The thin plastic cover of an indoor mobile robot needs backing along the lower edge of each long side, so that a knock reaches the steel chassis wall instead of cracking the plastic.

Measure along the wall from its end nearest the scanner, and outward from its outer face.
- The wall is 2 mm mild steel, upright, straight for 644 mm.
- The cover's inner face runs 39 mm out from the wall. Over the first 152 mm it flares outward instead, on a hollow arc of 1,350 mm radius that meets the straight part smoothly.
- The cover must drop on from above without catching.
- Four M4 button-head screws lie 33 mm below the cover's lower edge, 17 mm out from the wall, at 36, 216, 416 and 626 mm. A driver must reach them from above.
- Load: the robot pressing itself against an obstacle with all its traction, 480 N inward at any point.
- 600 a year.

A rib standing edge-on to the push carries it as plain compression, so thin sheet is enough. I cut it flat by laser from 2 mm mild steel, the same thickness as the wall, and weld it along its straight inner edge.

The outer edge copies the cover's inside at a distance of 1 mm. That lets the cover slide on, yet the plastic has hardly moved before steel takes over. The rib is 38 mm wide on the straight part and about 46 mm at the flared end, and 638 mm long.

If 480 N lands on a 50 mm stretch, the stress is 480 / (50 x 2) = 5 MPa. Buckling is the real question for an edge 38 mm from its weld: π²EI / 4L² gives about 12 kN for that stretch, so there is ample reserve.

Four 12 mm holes sit over the screws and let the driver through.

The model, in CadQuery:

```python
"""Side bumper, drawn where it sits on the robot: x = 0 and y = 0 are the robot's middle, z = 0 is the floor.

The wall's end nearest the scanner is at x = -305.5 and its outer face at y = -228; outward is -y. The cover's lower edge is at z = 214.
"""

from math import sqrt
import cadquery as cq

BAND_Y = 270
SCANNER_X, SCANNER_Y, BULGE_R, BULGE_FROM_X = 390, 235, 55, 154
CORE_Y = 228
SKIN = 3
SKIRT_Y = 268
SIDE_SCREWS, SKIRT_SCREW_IN = (-270, -90, 110, 320), 23
WALL_T = 2
BUMPER_Z = 216
BACKING_GAP = 1


def bulge(length, rise):
    """The radius of a hollow arc that leaves a side so far before the scanner and meets the round corner."""
    return (length ** 2 + rise ** 2 - BULGE_R ** 2) / (2 * (BULGE_R - rise))


SIDE_LIGHT = (-303, 335)


def make_bumper(x0, x1):
    """A rib on the wall, close behind the cover's lower edge."""
    inset = SKIN + BACKING_GAP
    y = BAND_Y - inset
    radius = bulge(SCANNER_X - BULGE_FROM_X, BAND_Y - SCANNER_Y) + inset
    swell = radius - sqrt(radius ** 2 - (x0 + BULGE_FROM_X) ** 2)
    return (
        cq.Workplane("XY", origin=(0, 0, BUMPER_Z))
        .moveTo(x1, -CORE_Y)
        .lineTo(x1, -y)
        .lineTo(-BULGE_FROM_X, -y)
        .tangentArcPoint((x0, -y - swell), relative=False)
        .lineTo(x0, -CORE_Y)
        .close()
        .extrude(WALL_T)
        .pushPoints([(x, SKIRT_SCREW_IN - SKIRT_Y) for x in SIDE_SCREWS])
        .circle(12 / 2)
        .cutThruAll()  # for the driver of the skirts' screws
    )


result = make_bumper(*SIDE_LIGHT)
```
